A robot tool's cable conduit hangs beside the wrist. This part clamps round a ring there and carries the conduit joint. Datum: wrist axis; z = 0 on the ring's lip.

- Ring seat: 118 mm diameter, 8 mm high, lip 122 mm. The ring is trapped between tool and robot, so the part must go on from the side.
- A matching half closes the circle. The split runs through the axis at -66° from +x. Two M6 bolts cross it, 82 mm either side of the axis, at z = 19.5; the other half is threaded.
- Above z = 8, keep outside 130 mm diameter.
- Conduit joint: its flat foot lies on the plane y = -4, with the joint toward -y. Two M8 screws at x, z = -237.6, -74.1 and -209.3, -40.4.
- Load: the 0.9 kg joint and 100 N of pull, acting at x = -238, y = -68.
- Coolant spray. 400 a year.

The ring cannot be threaded through a closed collar, so this is one half of a split one, with an arm to the conduit. Everything but two small strips is flat or square-bent, which suits 6 mm S235, laser cut, bent, welded and zinc plated.

The arm is 43 mm wide. With 109 N at 162 mm from the rim, it sees 17.7 Nm / 258 mm³ = 68 MPa of bending. The joint's offset in y also twists it, which brings the total to about 80 MPa, well below the steel's 235 MPa. Its end is bent down into an 84 mm wide tab, whose face meets the conduit's foot.

At the split, the rim steps out to two tabs with upturned lugs. They start 70 mm from the axis, outside the robot's flange. Each lug stops 2 mm short of the split. The halves touch only at the lugs' tops, so the bolts can still draw their rims onto the ring. The bolt holes are 6.6 mm and are drilled after bending, because the bend's tolerance would shift them.

Bare lugs could not take their bolts, which pull 16.5 mm above the middle of the sheet. At an M6's usual 10 Nm, 8.3 kN gives 137 Nm / 180 mm³ = 760 MPa, over three times the yield, and the halves tip up off the lip. So each lug has a steel strip, 24 x 6 x 4 mm, along the top of its split side, which fills the gap and bears on the opposite lug. It ends at the lug's rounded corners, and is welded all round before plating, so that no acid is trapped behind it. Even so, 10 Nm would put about 400 MPa in the lug at its hole, so the bolts are tightened to 4 Nm only. They lie 11.5 mm below the strip's middle, which is 28 mm above the sheet's: of the 3.3 kN in each, 11.5 / 28, or 1.4 kN, reaches the ring. At a friction of 0.15 that holds about 48 Nm, against 25 Nm from a sideways pull on the conduit, and the lug sees about 160 MPa at its hole.

The model, in CadQuery:

```python
"""Wrist collar. The left half of the split collar, round the wrist's axis; its arm carries the conduit."""

from math import atan2, cos, degrees, hypot, radians, sin
import cadquery as cq

FINGER_LENGTH = 100
GUIDE_H, PLATE_H, BODY_H, COVER_H = 25, 14, 79, 8
Z_JAW = FINGER_LENGTH
Z_GUIDE = Z_JAW + 1
Z_PLATE = Z_GUIDE + GUIDE_H
Z_BODY = Z_PLATE + PLATE_H
Z_COVER = Z_BODY + BODY_H
Z_ADAPTER = Z_COVER + COVER_H


def polar(r, angle):
    return (r * cos(radians(angle)), r * sin(radians(angle)))


def swung(point, angle):
    return polar(hypot(*point), degrees(atan2(point[1], point[0])) + angle)


RUN = 0.03
SLAB_T = 15
ROD_FREE = 20
CAP_T = 8
POT_H = 44
Z_ROD = Z_ADAPTER + SLAB_T
Z_CAP = Z_ROD + ROD_FREE
Z_POT = Z_CAP + CAP_T
Z_MOUNT = Z_POT + POT_H
Z_CARRIER = Z_MOUNT + SLAB_T
Z_TOP = Z_CARRIER + SLAB_T
WRIST_Y = 198
WRIST_SPIGOT = 63
RING = [(122, 6), (118, 8)]
WRIST = [(50 - RUN, 4), (120, 50), (WRIST_SPIGOT - RUN, RING[0][1] + RING[1][1] + 5.5)]
Z_RING = Z_TOP + WRIST[1][1]
CONDUIT_AT, CONDUIT_TILT, CONDUIT_FOOT, CONDUIT_SCREWS = (-238, 130, 355), -50, 64, [(-22, -19), (22, -19)]
COLLAR_T, COLLAR_D, COLLAR_BEND, COLLAR_SPLIT, COLLAR_GAP = 6, 156, 8, -66, 4
LUG_FROM, LUG_TO, LUG_FOOT, LUG_H, LUG_BOLT = 70, 100, 28.5, 34, (82, 19.5)  # along the split, beside it, and upward
STRIP_L, STRIP_H = 24, 6  # welded to the top of each lug, it bears on the opposite one; the bolts get 4 Nm only
ARM_X, ARM_TAB, ARM_DROP, ARM_CORNER = CONDUIT_AT[0] + 14, 84, 115, 25  # the tab that carries the conduit
CLEAR = {2.5: 2.9, 3: 3.4, 4: 4.5, 5: 5.5, 6: 6.6, 8: 9}


def turned_up(flange, x0, x1, t, r):
    """A square bend of radius r that starts at y = 0, and the flange that rises from it at y = r to r + t.
    The flange is sketched as x and height above the sheet's underside."""
    c = sin(radians(45))
    bend = (
        cq.Workplane("YZ", origin=(x0, 0, 0))
        .moveTo(0, 0)
        .threePointArc(((r + t) * c, (r + t) * (1 - c)), (r + t, r + t))
        .lineTo(r, r + t)
        .threePointArc((r * c, r + t - r * c), (0, t))
        .close()
        .extrude(x1 - x0)
    )
    return cq.Workplane("XZ", origin=(0, r, 0)).placeSketch(flange).extrude(-t).union(bend)


Z_COLLAR = Z_RING + RING[0][1]
Y_COLLAR = CONDUIT_AT[1] + CONDUIT_FOOT + COLLAR_T + COLLAR_BEND  # where the bend of its arm starts
LUG_BEND = (0, -COLLAR_GAP / 2 - COLLAR_T - COLLAR_BEND, 0)
ARM_BEND = (0, Y_COLLAR - WRIST_Y, COLLAR_T)


def conduit_screws():
    """As x and z in the tool."""
    return [(CONDUIT_AT[0] + u, CONDUIT_AT[2] + v) for u, v in (swung(p, -CONDUIT_TILT) for p in CONDUIT_SCREWS)]


def collar_half(hole):
    """Lies round the origin on the side of -Y; at each end its rim steps out to a tab, from which a lug is turned up."""
    t, r = COLLAR_T, COLLAR_BEND
    half = (
        cq.Workplane("XY")
        .circle(COLLAR_D / 2)
        .extrude(t)
        .union(cq.Workplane("XY").rect(2 * LUG_TO, 2 * LUG_FOOT).extrude(t))
        .cut(cq.Workplane("XY").center(0, LUG_BEND[1] + COLLAR_D / 2).rect(3 * LUG_TO, COLLAR_D).extrude(t))
        .edges("|Z")
        .filter(lambda e: abs(e.Center().y + LUG_FOOT) < 0.01)
        .fillet(2)
        .cut(cq.Workplane("XY").circle(RING[1][0] / 2).extrude(t))
    )
    for side in (1, -1):
        x0, x1 = sorted((side * LUG_FROM, side * LUG_TO))
        lug = (
            cq.Sketch()
            .push([((x0 + x1) / 2, (LUG_H + r + t) / 2)])
            .rect(x1 - x0, LUG_H - r - t)
            .reset()
            .vertices(">Y")
            .fillet(3)
            .reset()
            .push([(side * LUG_BOLT[0], LUG_BOLT[1])])
            .circle(hole / 2, mode="s")
            .reset()
        )
        half = half.union(turned_up(lug, x0, x1, t, r).translate(LUG_BEND))
    return half


t, left, right, y = COLLAR_T, ARM_X - ARM_TAB / 2, ARM_X + ARM_TAB / 2, Y_COLLAR - WRIST_Y
arm = (
    cq.Workplane("XY")
    .polyline([(-50, y + 8), (-50, y + 51), (left + 20, y + 51), (left, y + 36), (left, y), (right, y), (right, y + 8)])
    .close()
    .extrude(t)
    .edges("|Z")
    .edges(cq.selectors.NearestToPointSelector((right, y + 8, t / 2)))
    .fillet(5)
    .cut(cq.Workplane("XY").circle(RING[1][0] / 2).extrude(t))
)
tab = (
    cq.Sketch()
    .push([(ARM_X, t + COLLAR_BEND + ARM_DROP / 2)])
    .rect(ARM_TAB, ARM_DROP)
    .reset()
    .vertices(">Y")
    .chamfer(ARM_CORNER)
    .reset()
    .push([(u, Z_COLLAR + t - z) for u, z in conduit_screws()])
    .circle(CLEAR[8] / 2, mode="s")
    .reset()
)
# The strips fill the gap between the lugs of the two halves
strips = (
    cq.Workplane("XY", origin=(0, 0, LUG_H - STRIP_H))
    .pushPoints([(side * (LUG_FROM + LUG_TO) / 2, 0) for side in (1, -1)])
    .box(STRIP_L, COLLAR_GAP, STRIP_H, centered=(True, True, False))
)
collar = (
    collar_half(CLEAR[6])
    .union(strips)
    .rotate((0, 0, 0), (0, 0, 1), COLLAR_SPLIT)
    .union(arm)
    .union(turned_up(tab, left, right, t, COLLAR_BEND).rotate((0, 0, 0), (1, 0, 0), 180).translate(ARM_BEND))
)

result = collar
```
